- Encloses the cable plugs between a drone's boom and the wing above it. Two to an aircraft, 80 a year.
- Datum: the boom's axis at the rear face of the front saddle. The boom is 25 mm across.
- Rear saddle: its front face is 186 mm behind datum, but this distance changes by about 0.8 mm either way with temperature. Both saddles are 44 mm wide.
- Wing underside: 48 mm above the axis at datum, falling 3° aft.
- Contents: a power plug pair, 21 × 10.5 mm, and a signal pair, 11 × 9 mm, side by side above the boom. Their leads go on into a slot in the boom's side, 120 to 172 mm behind datum.
- The saddles carry all flight load. Air at 30 m/s, dust, and damp that has to drain.

With no flight load to carry, this can be a light shell: PA12, sintered, with 1.2 mm walls and 46 mm wide, just over the saddles' width.

It is open below and drops over the boom from above. Only two 5 mm bands at its ends fit the tube, at 25.2 mm; between them the shell's floor stays about 3 mm clear of it at each side, so water runs out along the boom. Glue in the front band, 0.1 mm thick, holds the shell to the boom. The rear band stays dry and slides, because nylon grows with heat and the carbon tube doesn't.

The front end sits against the front saddle, and the rear stops 1.5 mm short of the other one, almost twice the movement expected. The top follows the wing's 3° and stays 0.5 mm below it.

Inside, a shelf 15.2 mm above the boom's axis carries both plugs. Beside the boom the shell is hollow, which leaves the leads a way down to the slot.

CAD program (CadQuery, mm):

```python
"""Boom fairing. Closes the pylon between the saddles round the boom's plugs, and drains along the boom.

y runs aft from the wing's leading edge, which lies 72 mm ahead of the brief's datum; z runs up from the boom's axis.
"""

import math
import cadquery as cq

BOND = 0.1
WING_Z, WING_SET = 52, 3  # underside at the leading edge, and its angle to the booms
BOOM_D = 25
SADDLE_Y = (60, 270)
SADDLE_FLOAT = 1.5  # nylon grows with heat and carbon doesn't: the front saddle places a boom, which slides in the rear one until it is clamped
CLAMP_LONG = 24
FAIRING_WIDE, FAIRING_WALL, FAIRING_LOW, FAIRING_SHELF = 46, 1.2, -10, 15.2
BOOM_PLUG_Y = 146
SEAM_GAP = 0.5
XT90 = ((21, 10.5, 30), 22, 11, 4.7)


def tan(degrees):
    return math.tan(math.radians(degrees))


def span(x, y, z):
    """A block between two values on each axis."""
    size = [abs(b - a) for a, b in (x, y, z)]
    return cq.Workplane(origin=(min(x), min(y), min(z))).box(*size, centered=False)


def pad_top(y):
    """Where the wing's underside lies above station y."""
    return WING_Z - y * tan(WING_SET)


front, rear, half = SADDLE_Y[0] + CLAMP_LONG / 2 + BOND, SADDLE_Y[1] - CLAMP_LONG / 2 - SADDLE_FLOAT, FAIRING_WIDE / 2
inner, ends = half - FAIRING_WALL, (front + 5, rear - 5)

boom = (
    cq.Workplane("XZ", origin=(0, front, 0))
    .center(0, -BOOM_D / 2)
    .slot2D(2 * BOOM_D + 2 * BOND, BOOM_D + 2 * BOND, 90)
    .extrude(front - rear)
)

fairing = (
    cq.Workplane("YZ")
    .polyline([(front, FAIRING_LOW), (rear, FAIRING_LOW), *[(y, pad_top(y) - SEAM_GAP) for y in (rear, front)]])
    .close()
    .extrude(half, both=True)
    .edges("|Y")
    .edges("<Z")
    .fillet(3)
    .cut(span((-inner, inner), ends, (FAIRING_LOW + 2, WING_Z)))
    .cut(span((-inner, inner), (front + FAIRING_WALL, rear - FAIRING_WALL), (FAIRING_SHELF, WING_Z)))
    .cut(span((-BOOM_D / 2 - 1, BOOM_D / 2 + 1), ends, (FAIRING_LOW, 0)))
    .cut(boom)
    .union(span((-inner, inner), (BOOM_PLUG_Y + 1, BOOM_PLUG_Y + XT90[1]), (FAIRING_SHELF - 2, FAIRING_SHELF)))  # shelf for the plugs
)

result = fairing
```
